Please design the member that closes the front of a vehicle frame. Take the steering axis as datum, heights from the ground.

Two side tubes, 88.9 mm square with 4.76 mm walls, run rearward. Their centre lines are 475.55 mm either side of the axis, and they lie between heights 1010 and 1098.9. Their front ends can still be cut to suit you. The member's front face belongs 165 mm ahead of the axis. A cabinet floor rests on top, level with the side tubes. A 9.5 mm plate that carries the steered wheels is welded beneath, at height 1010.

When those wheels push hardest, the plate loads the member with 19 kN, up or down, spread over its middle 500 mm. It lives outdoors. We need one.

The member has to meet two 88.9 mm tubes flush above and below, and carry 19 kN near the middle of a 951 mm span.

I take the same section as the side tubes, 88.9 × 88.9 × 4.76 mm in S355, so all faces line up for the cabinet and the plate. Treated as a central load on free ends, 19 kN × 0.951 / 4 is 4.5 kN m. On a section modulus of about 40,200 mm³ that is 112 MPa, under a third of yield. The real load is spread, so this errs on the safe side.

Both ends are sawn at 45°. The mitres close the corners, so no open tube end faces the rain and no end cap is needed. The long face measures 1040 mm, the short one 862 mm. It has no holes. It is painted after the frame is welded.

The model, in build123d:

```python
"""Front band. The origin is the middle of the tube, 120.55 mm ahead of the steering axis and 1054.45 mm above the ground; y points to the rear, z up."""

import math
from collections import namedtuple
from build123d import *

Bar = namedtuple("Bar", "w h wall start end mitres", defaults=((0, 0),))  # box section along x: w along y, h along z


def polar(radius, angle):
    return radius * math.cos(math.radians(angle)), radius * math.sin(math.radians(angle))


TUBE = 88.9
WALL = 4.76
NOSE_W = 1040
NOSE_X = (NOSE_W - TUBE) / 2
FRONT_BAND = Bar(TUBE, TUBE, WALL, -NOSE_X, NOSE_X, (45, -45))


def stub(diameter, length, at, along, mode=Mode.ADD):
    with Locations(Plane(at, z_dir=along)):
        Cylinder(diameter / 2, length, align=(Align.CENTER, Align.CENTER, Align.MIN), mode=mode)


def drill(holes):
    for hole in holes:
        stub(hole.d, hole.depth, hole.at, hole.along, Mode.SUBTRACT)
        if hole.drilled:
            stub(hole.d - hole.pitch, hole.drilled, hole.at, hole.along, Mode.SUBTRACT)
        if hole.sunk:
            with Locations(Plane(hole.at, z_dir=hole.along)):
                Cone(hole.sunk / 2, 0, hole.sunk / 2, align=(Align.CENTER, Align.CENTER, Align.MIN), mode=Mode.SUBTRACT)


def box_section(bar):
    """A sawn length of box section with its mitres."""
    with BuildSketch(Plane.YZ.offset(bar.start - 2 * bar.w)) as section:
        RectangleRounded(bar.w, bar.h, 2 * bar.wall)
        RectangleRounded(bar.w - 2 * bar.wall, bar.h - 2 * bar.wall, bar.wall, mode=Mode.SUBTRACT)
    extrude(section.sketch, bar.end - bar.start + 4 * bar.w)
    for x, mitre, keep in zip((bar.start, bar.end), bar.mitres, (Keep.TOP, Keep.BOTTOM)):
        split(bisect_by=Plane((x, 0, 0), z_dir=(*polar(1, -mitre), 0)), keep=keep)


bar = FRONT_BAND
holes = ()

with BuildPart() as tube:
    box_section(bar)
    drill(holes)

result = tube.part
```
